This plate joins a small gearmotor to the block that holds the worm of a camera lift. Datum: the block's front face on the worm's axis, z toward the motor.

Where your plate sits, the block's face is 22 x 22 mm, with a 16 mm bore. Four M3 x 40 screws come through it from behind, at x ±8, y ±8, and reach z 4.5.

The worm's front bush goes into your plate: 10 mm across, with a 14 x 1 mm flange whose back must lie at z −3.35. The worm ends at z 1.5. Its socket for the motor is 6.4 mm deep.

The gearmotor is 22 mm across, with a 9.96 mm pilot 2 mm long, two M2 threads 8 mm either side of the axis, and a 4 mm shaft 11.5 mm long.

The worm can push on the bush with 1,130 N. One for each crawler, 150 a year.

The motor's shaft sets the thickness. With a 7 mm plate its tip lies at z −4.5, which is 6 mm inside the worm and 0.4 mm short of the socket's floor.

A spigot of 15.97 mm centres the plate in the block. It is 3.35 mm long and ends where the bush's flange must bear. One through bore of 9.98 mm takes both the bush and the motor's pilot, so worm and motor are in line without adjustment.

The M2 screws enter from the block's side, with their heads sunk to z 4, and grip 3 mm of the motor. The four M3 threads in the corners share the worm's thrust: 283 N each, or 56 MPa in the screws.

It is milled from aluminium 6061-T6, 22 mm square, as high as the block.

The model, in FreeCAD:

```python
"""Lift motor plate. Its spigot centres in the block; one bore takes the worm's bush and the gearhead's pilot."""

import FreeCAD as App
import Part
from FreeCAD import Vector

Z = Vector(0, 0, 1)
SIDES = (-1, 1)
LEAD = 0.3  # lead-in on seats and shaft ends
PLAY = 0.03  # off the shaft, for a slip fit
SNUG = 0.02  # off the hole of a bought pin or bush
END_PLAY = 0.15
CLEAR = {1.6: 1.8, 2: 2.2, 2.5: 2.9, 3: 3.4, 4: 4.5, 6: 6.6}
SINK = {1.6: 3.3, 2: 4.2, 3: 6.2}  # counterbores
BEARINGS = {"6901": (12, 24, 6), "719/8": (8, 19, 6), "6802": (15, 24, 5), "6800": (10, 19, 5), "6700": (10, 15, 4)}
WORM_L = 20
JOURNAL_L = BEARINGS["719/8"][2]
THRUST_COLLAR, WORM_BUSH_D, WORM_BUSH_FLANGE, LIFT_BORE = (14, 2), 10, (14, 1), 16
WORM_BUSH_AT = WORM_L / 2 + THRUST_COLLAR[1]
LIFT_WORM_END = WORM_BUSH_AT + JOURNAL_L
LIFT_FLOOR = WORM_BUSH_AT + WORM_BUSH_FLANGE[1]
BLOCK_H = 22
BLOCK_PROUD = 1.5
MOTOR_PLATE_T = 7
LIFT_BLOCK_FRONT = LIFT_WORM_END - BLOCK_PROUD
LIFT_TIES = [(s * 8, k * 8) for s in SIDES for k in SIDES]
MOTOR_SCREW_R = 8
MOTOR_SCREW_SINK = 4


def holes(shape, points, d, depth, lead=0):
    """Cut holes up along Z from the points."""
    for p in points:
        shape = shape.cut(Part.makeCylinder(d / 2, depth, p, Z))
        if lead:
            shape = shape.cut(Part.makeCone(d / 2 + lead, d / 2, lead, p, Z))
    return shape


def motor_screws(shape, xs, ties, face=0):
    """The holes of a motor plate for the gearheads' screws, sunk from its face, and for the tie screws."""
    screws = [Vector(x, s * MOTOR_SCREW_R, face) for x in xs for s in SIDES]
    shape = holes(shape, screws, SINK[2], MOTOR_SCREW_SINK - face)
    shape = holes(shape, screws, CLEAR[2], MOTOR_PLATE_T - face)
    return holes(shape, [Vector(x, y, 0) for x, y in ties], 3, MOTOR_PLATE_T)


face = LIFT_FLOOR + END_PLAY - LIFT_BLOCK_FRONT
plate = Part.makeBox(BLOCK_H, BLOCK_H, MOTOR_PLATE_T, Vector(-BLOCK_H / 2, -BLOCK_H / 2, 0))
spigot = Part.makeCylinder((LIFT_BORE - PLAY) / 2, -face, Vector(0, 0, face), Z)
plate = plate.fuse(spigot).removeSplitter()
plate = holes(plate, [Vector(0, 0, face)], WORM_BUSH_D - SNUG, MOTOR_PLATE_T - face, LEAD)
plate = motor_screws(plate, [0], LIFT_TIES, face)

result = plate.removeSplitter()
Part.show(result)
```
